This part closes the top of a press cylinder and connects it to its servo valve, at 250 bar and up to 184 l/min; 40 are needed a year. The datum is the ram's axis at the cylinder's top face. The cylinder has a 125 mm bore and a flange of 290 mm. Its piston rises to 20 mm below that face, where this cover stops it. Eight M20 screws on a 250 mm circle, the first 22.5° from the frame's length, pass through both into the frame. The passage to the rod side opens in the flange 15 mm along the frame and 84 mm across it. The valve has the ISO 4401-07 pattern. A position sensor, M18 x 1.5, must stand on the axis. Pressure and return each need a G3/4 port facing up, and a relief valve and a pressure sensor are to be fitted. The frame leaves 275 mm to each side across, and 190 and 170 mm along. The seal ring's outside is 141 mm.

Pressure over the 141 mm seal lifts this cover with 390 kN, or 49 kN for each M20. I make it a solid block of C45, 290 x 405 x 120 mm, milled all over; a casting would need cores and a pressure test for only 40 a year.

The sensor claims the axis, so the valve sits to one side, where the frame leaves 275 mm. The block reaches 260 mm that way and 145 mm in the other directions.

The galleries lie on two levels, 40 mm apart. The lower two, 19 mm in diameter and 31.8 mm apart, lead from the valve to the piston and to the rod side. That leaves 12.8 mm of steel between them, and 10.8 mm at their plugs. The upper two run at right angles to them, to the G3/4 ports. All are straight drillings, closed with G1/2 plugs.

A spigot 20 mm long centres the block in the cylinder's bore. Two threaded holes take eye bolts for lifting.

Two locating pins belong to the valve's pattern, and without holes for them a valve with pins would not seat. The block has two holes of 4 mm, 8 mm deep, in its top: one at x = 25.8 and y = 230 mm, the other at x = -32.5 and y = 160.1 mm.

The model, in CadQuery:

```python
"""Manifold.

x runs along the frame, toward the side where it leaves 170 mm, and y across it, toward the valve.
z is the height above the floor: the cylinder's top face lies at 1610.
"""

import math
import cadquery as cq

SIDES = (-1, 1)
RUN = 0.05
DRILL_ANGLE = 118
RAM_BORE = 125
PISTON_Z = (1530, 1590)
MANIFOLD_W, MANIFOLD_Y, MANIFOLD_Z, RAM_BOLT_CIRCLE = 290, 260, (1610, 1730), 250
VALVE_F1, TEE_X, GALLERY_Z, ROD_PORT_Y, HEAD_PORT_Y, GAUGE_Y = (-50.8, 230), 110, (1650, 1690), 84, 35, 100
NG16 = {"T": (18.3, 14.3), "P": (50, 14.3), "A": (34.1, 55.6), "B": (65.9, 55.6)}  # ISO 4401 size 07
PORTS = {k: (VALVE_F1[0] + u, VALVE_F1[1] - v) for k, (u, v) in NG16.items()}
CLEARANCE = {20: 22}
PITCH = {6: 1, 10: 1.5}


def rod(d, axis, span, *centres):
    """Round bosses or bores along an axis."""
    start, end = min(span), max(span)
    plane, origin = {
        "X": ("YZ", (start, 0, 0)),
        "Y": ("XZ", (0, end, 0)),
        "Z": ("XY", (0, 0, start)),
    }[axis]
    return cq.Workplane(plane, origin=origin).pushPoints(centres or [(0, 0)]).circle(d / 2).extrude(end - start)


def drill_point(d):
    """The height of the cone that a twist drill leaves."""
    return d / 2 / math.tan(math.radians(DRILL_ANGLE / 2))


def tap(body, d, length, z, points):
    """Tapped holes, three pitches deeper than their screws reach."""
    return body.cut(rod(d, "Z", (z - length - math.ceil(3.1 * PITCH[d]), z), *points))


VALVE_BOLTS = [(VALVE_F1[0] + u, VALVE_F1[1] - v) for u in (0, 101.6) for v in (0, 69.9)]
SMALL_VALVE_BOLTS = [(VALVE_F1[0] + u, VALVE_F1[1] - v) for u, v in ((34.1, -1.6), (50, 71.5))]
VALVE_PINS = [(VALVE_F1[0] + u, VALVE_F1[1] - v) for u, v in ((76.6, 0), (18.3, 69.9))]
VALVE_PIN_HOLE = (4, 8)  # diameter, depth
RELIEF_X = -TEE_X - 18  # cavity 10: its nose opens to the piston's head, its side to the tank
RELIEF = (PORTS["T"][1], GALLERY_Z[0])
G14, G12, G34, M18, CAVITY_10 = (13.16, 5 + 12), (20.96, 5 + 14), (26.44, 5 + 16), (18, 5 + 16), (22.23, 5 + 10)  # diameter, depth
GALLERY_D = 19
PORT_D = 17.5
ROD_GALLERY_D = 14
RELIEF_CAVITY = ((20.4, 26), (15.9, 36))

(low, top), half = MANIFOLD_Z, MANIFOLD_W / 2
body = (
    cq.Workplane("XY", origin=(0, (MANIFOLD_Y - half) / 2, low))
    .box(MANIFOLD_W, MANIFOLD_Y + half, top - low, centered=(True, True, False))
    .union(rod(RAM_BORE - RUN, "Z", (PISTON_Z[1], low)))
    .cut(rod(100, "Z", (PISTON_Z[1], PISTON_Z[1] + 3)))
)

for k, y, d, floor in (("A", HEAD_PORT_Y, PORT_D, PISTON_Z[1]), ("B", ROD_PORT_Y, ROD_GALLERY_D, low)):
    body = (
        body.cut(rod(PORT_D, "Z", (GALLERY_Z[0], top), PORTS[k]))
        .cut(rod(GALLERY_D, "Y", (y - 14, MANIFOLD_Y), (PORTS[k][0], GALLERY_Z[0])))
        .cut(rod(d, "Z", (floor, GALLERY_Z[0]), (PORTS[k][0], y)))
    )

body = body.cut(rod(15, "Z", (GALLERY_Z[0], top), (-TEE_X, PORTS["T"][1])))  # from the relief valve

for k, s in zip("TP", SIDES):
    x, y = PORTS[k]
    start, h = x - 5 * s, drill_point(GALLERY_D)
    tip = cq.Solid.makeCone(0, GALLERY_D / 2, h, cq.Vector(start - s * h, y, GALLERY_Z[1]), cq.Vector(s, 0, 0))
    body = (
        body.cut(rod(PORT_D, "Z", (GALLERY_Z[1], top), (x, y), (s * TEE_X, y)))
        .cut(rod(GALLERY_D, "X", (start, start + s * MANIFOLD_W), (y, GALLERY_Z[1])))
        .cut(cq.Workplane(obj=tip))
    )

# Threaded ports
body = body.cut(rod(G12[0], "Y", (MANIFOLD_Y - G12[1], MANIFOLD_Y), *[(PORTS[k][0], GALLERY_Z[0]) for k in "AB"]))
for s in SIDES:
    body = body.cut(rod(G12[0], "X", (s * (half - G12[1]), s * half), (PORTS["P"][1], GALLERY_Z[1])))
body = (
    body.cut(rod(G34[0], "Z", (top - G34[1], top), *[(s * TEE_X, PORTS["P"][1]) for s in SIDES]))
    .cut(rod(G14[0], "Z", (top - G14[1], top), (PORTS["A"][0], GAUGE_Y)))
    .cut(rod(M18[0], "Z", (top - M18[1], top)))
)

# Relief valve cavity
body = body.cut(rod(36, "X", (RELIEF_X - half, RELIEF_X), RELIEF))
for d, depth in (CAVITY_10, *RELIEF_CAVITY, (12, PORTS["A"][0] - RELIEF_X)):
    body = body.cut(rod(d, "X", (RELIEF_X, RELIEF_X + depth), RELIEF))

body = (
    body.cut(rod(6, "Z", (GALLERY_Z[0], top), (PORTS["A"][0], GAUGE_Y)))
    .cut(rod(12, "Z", (PISTON_Z[1], top)))
    .cut(rod(12, "Z", (top - 2 * 12, top), (-70, GAUGE_Y / 2), (70, GAUGE_Y / 2)))  # eye bolts
)

ram_bolt_holes = (
    cq.Workplane("XY", origin=(0, 0, top))
    .polarArray(RAM_BOLT_CIRCLE / 2, 22.5, 360, 8)
    .circle(CLEARANCE[20] / 2)
    .extrude(-220)
)
body = body.cut(ram_bolt_holes)
body = tap(body, 10, 60, top + 43, VALVE_BOLTS)
body = tap(body, 6, 55, top + 43, SMALL_VALVE_BOLTS)
body = body.cut(rod(VALVE_PIN_HOLE[0], "Z", (top - VALVE_PIN_HOLE[1], top), *VALVE_PINS))  # the valve's locating pins

result = body
```
